- Holds a fibre adapter in its panel opening while two screws are driven. It carries no cord load afterwards.
- Datum: the adapter's centre line, and the front of its flange (z = 0), which rests on the panel's back.
- Adapter: a recess on each short end, floors 25.2 mm apart, 6.6 mm wide, 0.35 mm deep, from z = 0 to 9.2. A neck 4.4 mm wide, centred at z = 4.6, joins them round one long side, with 1.2 mm corner radii. The body is 25.9 x 9.3 mm at the flange; each side slopes in by 0.5 degrees toward the front, so the recess grows shallower.
- Panel: finished opening 26.16 x 9.76 mm, sheet 1.06 to 1.30 mm thick. Adapter and clip go through together from behind, by hand.
- Screw heads: 3.5 mm across, 15.35 mm either side of the centre, on the panel's front.
- 24,000 a year, indoors.

Only 0.46 mm is free across the opening's width, so the clip has to be thin: 0.2 mm stainless spring strip, type 301. It comes off a progressive die as one piece, a 4 mm band with a frame at each end that snaps into the adapter's recess.

Each frame has a tongue 3 mm wide and 6.5 mm long, bent out by 6 degrees. Its tip stands 13.47 mm from the centre and the opening's edge 13.08 mm, so it catches by about 0.4 mm. With the adapter hard against one edge the tongue folds 0.52 mm. That strains it by 0.39%, or about 730 MPa. The strain is higher on the way in, because the adapter's sides slope and let the opening's edge press the tongue nearer its root. The worst place is about 1.8 mm from the root: a fold of 0.085 mm there makes 0.78%, or about 1480 MPa. Full-hard 301 is sure of only 965 MPa (0.2% proof stress), so the strip must be ordered extra-hard, with a proof stress of at least 1200 MPa. Even that could take a small set: the last 0.016 mm of the fold, or about 0.06 mm at the tip, which leaves a catch of about 0.33 mm.

The tip ends 1.5 mm from the flange. The thickest sheet and the frame's 0.1 mm of play fit under it; the screws take up what is left. The tongue passes the screw head by about 0.1 mm.

CAD program (OpenSCAD, mm):

```openscad
// Panel clip. A band across one long side of the adapter, and a frame with a sprung tongue on each end.
//
// z = 0 is the middle of the band, 4.6 mm in front of the flange.

$fn = 96;

PLAY = 0.1;
BODY_W = 9.3;
BODY_L = 25.9;
EAR_T = 1.5;
RECESS_DEPTH = 0.35; // for the clip
STRIP = 0.2;
CLIP_R = 1.2;
BAND_W = 4;
FRAME_W = 6.2;
FRAME_L = 9;
FRAME_R = 0.4;
TONGUE_W = 3;
TONGUE_L = 6.5;
TONGUE_SLIT = 0.4;
TONGUE_ANGLE = 6;
CLIP_GAP = 1.5; // from the flange to the tongue's tip: over the thickest coated sheet and the clip's play
CLIP_Z = EAR_T + PLAY + FRAME_L / 2;
CLIP_SPAN = BODY_L - 2 * RECESS_DEPTH;
TONGUE_ROOT = EAR_T + CLIP_GAP + TONGUE_L - CLIP_Z;
EPS = 0.01;

face = CLIP_SPAN / 2;

// A point of the tongue's bend, in the YZ plane.
function bend_point(radius, angle) = [
    face + STRIP + CLIP_R - radius * cos(angle),
    TONGUE_ROOT - radius * sin(angle)
];

// A point of the band's corner, in the XY plane.
function corner_point(radius, angle) = [
    -BODY_W / 2 + CLIP_R + radius * cos(angle),
    face - CLIP_R + radius * sin(angle)
];

module band() {
    step = 360 / $fn;
    linear_extrude(BAND_W, center = true)
        polygon([
            [0, face],
            for (a = [90 : step : 180]) corner_point(CLIP_R, a),
            [-BODY_W / 2, -EPS],
            [-BODY_W / 2 - STRIP, -EPS],
            for (a = [180 : -step : 90]) corner_point(CLIP_R + STRIP, a),
            [0, face + STRIP]
        ]);
}

module frame() {
    translate([0, face, 0])
        rotate([-90, 0, 0])
            linear_extrude(STRIP)
                offset(r = FRAME_R)
                    offset(delta = -FRAME_R)
                        square([FRAME_W, FRAME_L], center = true);
}

module window() {
    width = TONGUE_W + 2 * TONGUE_SLIT;
    translate([-width / 2, face - 2 * STRIP, TONGUE_ROOT - TONGUE_L - TONGUE_SLIT])
        cube([width, 4 * STRIP, TONGUE_L + TONGUE_SLIT]);
}

module tongue() {
    step = TONGUE_ANGLE / 4;
    straight = TONGUE_L - (CLIP_R + STRIP / 2) * TONGUE_ANGLE * PI / 180;
    tip = bend_point(CLIP_R + STRIP, TONGUE_ANGLE)
        + straight * [sin(TONGUE_ANGLE), -cos(TONGUE_ANGLE)];
    rotate([90, 0, 90])
        linear_extrude(TONGUE_W, center = true)
            polygon([
                [face, TONGUE_ROOT + EPS], // into the frame
                for (a = [0 : step : TONGUE_ANGLE]) bend_point(CLIP_R + STRIP, a),
                tip,
                tip + STRIP * [cos(TONGUE_ANGLE), sin(TONGUE_ANGLE)],
                for (a = [TONGUE_ANGLE : -step : 0]) bend_point(CLIP_R, a),
                [face + STRIP, TONGUE_ROOT + EPS]
            ]);
}

module half_clip() {
    difference() {
        union() {
            band();
            frame();
        }
        window();
    }
    tongue();
}

union() {
    half_clip();
    mirror([0, 1, 0]) half_clip();
}
```
